Inside a robotic total station's telescope, this holds a fan-shaped laser and the receiver for its echo, which together find a lost prism. Datum: where sight line and tilt axis cross; x sideways, y toward the eyepiece, z up.

- **Above:** a flat face at z -46.5. Two M3 x 40 screws come up from below at x 9, y -50.5 and x -7.5, y -34.2.
- **Laser:** 6 x 14 mm, 850 nm, looking toward -y at x 0, z -67, front at y -54.
- **Receiver:** on a parallel axis at x -18.5, z -62.5: a 15 mm lens at y -53 to -50, and an 8 mm detector at y -38 to -30.
- **Circuit board:** upright at y -30, soldered to the detector; M2 screws at x -26, z -50.5 and x 11, z -68.
- **Cover:** inner walls at x ±33, floor at z -75, front at y -60.
- Laser and receiver must stay parallel from -20 to +50 °C.
- 1,500 a year.

Both axes must stay parallel, so both seats are bored from the same face of one solid block. It is milled from 6061-T6 bar. At 1,500 a year and this size a casting die wouldn't pay, and the seats would need boring anyway.

The block measures 43 x 24 x 25 mm and fills the height from the face above to z -71.5. That leaves 1.45 mm of metal under both bores, and room over the cover's floor for the screw heads, which sink 1 mm into the block.

The laser's bore is 6.1 mm and runs right through, so its leads come out at the board. The receiver's starts at 15.1 mm for the lens and narrows to 8.1 mm for the detector. The play of 0.1 mm is for the cement that holds them.

Two M2 threads in the rear face carry the board, so no force hangs on the detector's soldered leads. The block is anodised black, but the usual dyes let much of the laser's 850 nm through to the aluminium, which reflects it, so that alone doesn't stop stray light between lens and detector. Before these go in, the bore behind the lens, from y -50 to the end of the cone round the detector at y -36.9, must be painted with a matt carbon black.

The part in FreeCAD (millimetres):

```python
"""Search block."""

import math
import FreeCAD as App
import Part
from FreeCAD import Vector


def tan(degrees):
    return math.tan(math.radians(degrees))


PITCH = {1.6: 0.35, 2: 0.4, 2.5: 0.45, 3: 0.5, 4: 0.7, 5: 0.8}  # metric coarse
DOWN = (0, 0, -1)
LASER_D = 6
SCOPE_H = 62
FAN_RECEIVER = (-18.5, -62.5)
FAN_SENDER = (0, -67)
DECK_T = 3
LASER_BLOCK_H = 12.5
SEARCH_SCREWS = [(9, -50.5), (-7.5, -34.2)]
SEARCH_Y, SEARCH_UNDER, SEARCH_BOARD_SCREWS = (-54, -30), -71.5, [(-26, -50.5), (11, -68)]


def plain(mouths, along, diameter, depth):
    """Drilled holes, to the depth of their full diameter."""
    return [dict(at=Vector(*at), along=Vector(*along), d=diameter, depth=depth) for at in mouths]


def tapped(mouths, along, size, depth):
    """Tapped holes, to the depth of their thread."""
    return [dict(at=Vector(*at), along=Vector(*along), d=size, depth=depth, pitch=PITCH[size]) for at in mouths]


def level(points, height):
    return [(x, y, height) for x, y in points]


def drill(solid, holes):
    """Cuts holes with the core hole under a thread, and the drill's point."""
    for hole in holes:
        at, along = hole["at"], hole["along"]
        radius, depth, pitch = hole["d"] / 2, hole["depth"], hole.get("pitch", 0)
        core, end = radius - pitch / 2, depth + 2 * pitch
        solid = solid.cut(Part.makeCylinder(radius, depth, at, along))
        if pitch:
            solid = solid.cut(Part.makeCylinder(core, end, at, along))
        solid = solid.cut(Part.makeCone(core, 0, core * tan(31), at + along * end, along))
    return solid


DECK_FACE = SCOPE_H / 2 + DECK_T
SEARCH_TOP, SEARCH_BLOCK = -DECK_FACE - LASER_BLOCK_H, (-29, 14, *SEARCH_Y, 1)
SEARCH_HOLES = plain(level(SEARCH_SCREWS, SEARCH_TOP), DOWN, 3.4, SEARCH_TOP - SEARCH_UNDER + 0.5)
SEARCH_SEATS = (plain([(FAN_RECEIVER[0], SEARCH_Y[0], FAN_RECEIVER[1])], (0, 1, 0), 15.1, 15) + plain([(FAN_RECEIVER[0], SEARCH_Y[0], FAN_RECEIVER[1])], (0, 1, 0), 8.1, 25)
                + plain([(FAN_SENDER[0], SEARCH_Y[0], FAN_SENDER[1])], (0, 1, 0), LASER_D + 0.1, 25))
SEARCH_TAPS = tapped([(x, SEARCH_Y[1], z) for x, z in SEARCH_BOARD_SCREWS], (0, -1, 0), 2, 5.5)

x0, x1, y0, y1, radius = SEARCH_BLOCK
height = SEARCH_TOP - SEARCH_UNDER
block = Part.makeBox(x1 - x0, y1 - y0, height, Vector(x0, y0, SEARCH_UNDER))
block = block.makeFillet(radius, [e for e in block.Edges if abs(e.BoundBox.ZLength - height) < 0.01])
for x, y in SEARCH_SCREWS:
    block = block.cut(Part.makeCylinder(6.5 / 2, 1, Vector(x, y, SEARCH_UNDER)))
block = drill(block, SEARCH_HOLES + SEARCH_SEATS + SEARCH_TAPS)

result = block
Part.show(result)
```
